The fixed half of a door hinge on a small acrylic cabinet; two hinges carry the door. All sizes are from the axis of the hinge pin.

- The pin is 5 mm in diameter and 50 long, and is held fast in this half.
- The moving half is 51 high. It turns on the pin with two knuckles, each 9.88 high, centred 10.28 above and below the middle.
- The seat on the cabinet is a flat plane 5 from the axis.
- Two M4 screws, 24 behind the axis and 12.25 above and below the middle, hold it there.
- Each hinge may carry the door's whole 20 N downwards, and 24 N sideways, square to the seat. The shut door's seal adds 47 N forwards.
- Clean room, washed with water and detergent.
- 600 a year.

Washing and a bare metal finish suggest 304, laser-cut from 2.5 mm sheet and curled. The sheet starts 2.5 mm from the axis, against the pin, so its back lies exactly on the seat at 5 mm. The knuckles come flush with it and the leaf needs no joggle.

Three knuckles, each 9.88 high, sit above, between and below the two moving ones with 0.4 mm gaps. They curl through 285 degrees to a 5 mm bore, which is crimped on the pin so that only the other half turns.

The sideways pull bends the leaf most at the screw line: 24 N x 24 mm over 42 x 2.5² / 6 mm³ is 13 MPa. The screw holes are 4.5 mm, with 9 mm of leaf behind their centres. The leaf is 51 high, like its partner.

The model, in CadQuery:

```python
"""Body leaf."""

import cadquery as cq

M4_CLEAR = 4.5
HINGE_L = 51
HINGE_SCREW_PITCH = 24.5
LEAF_T = 2.5
HINGE_PIN_D = 5
KNUCKLE_GAP = 0.4
CURL = 285
KNUCKLE_PITCH, KNUCKLE_NECK = (HINGE_L + KNUCKLE_GAP) / 5, 5.8
BODY_LEAF_L = 33
BODY_LEAF_SCREW = 24


def pair(pitch, middle=0):
    return [middle - pitch / 2, middle + pitch / 2]


def knuckles(bore, count, hand):
    """Curls that leave the leaf at +x and wind left (1) or right (-1)."""
    centres = [
        ((bore + LEAF_T) / 2, (i - (count - 1) / 2) * 2 * KNUCKLE_PITCH)
        for i in range(count)
    ]
    profile = cq.Sketch().push(centres).rect(LEAF_T, KNUCKLE_PITCH - KNUCKLE_GAP)
    roots = cq.Workplane("XZ").placeSketch(profile)
    curls = roots.revolve(CURL, (0, 0, 0), (0, hand, 0))
    necks = roots.extrude(hand * KNUCKLE_NECK)
    return curls.union(necks)


leaf = (
    cq.Workplane("YZ", origin=(HINGE_PIN_D / 2, 0, 0))
    .moveTo((BODY_LEAF_L + KNUCKLE_NECK) / 2, 0)
    .rect(BODY_LEAF_L - KNUCKLE_NECK, HINGE_L)
    .pushPoints([(BODY_LEAF_SCREW, z) for z in pair(HINGE_SCREW_PITCH)])
    .circle(M4_CLEAR / 2)
    .extrude(LEAF_T)
)

result = leaf.union(knuckles(HINGE_PIN_D, 3, -1))
```
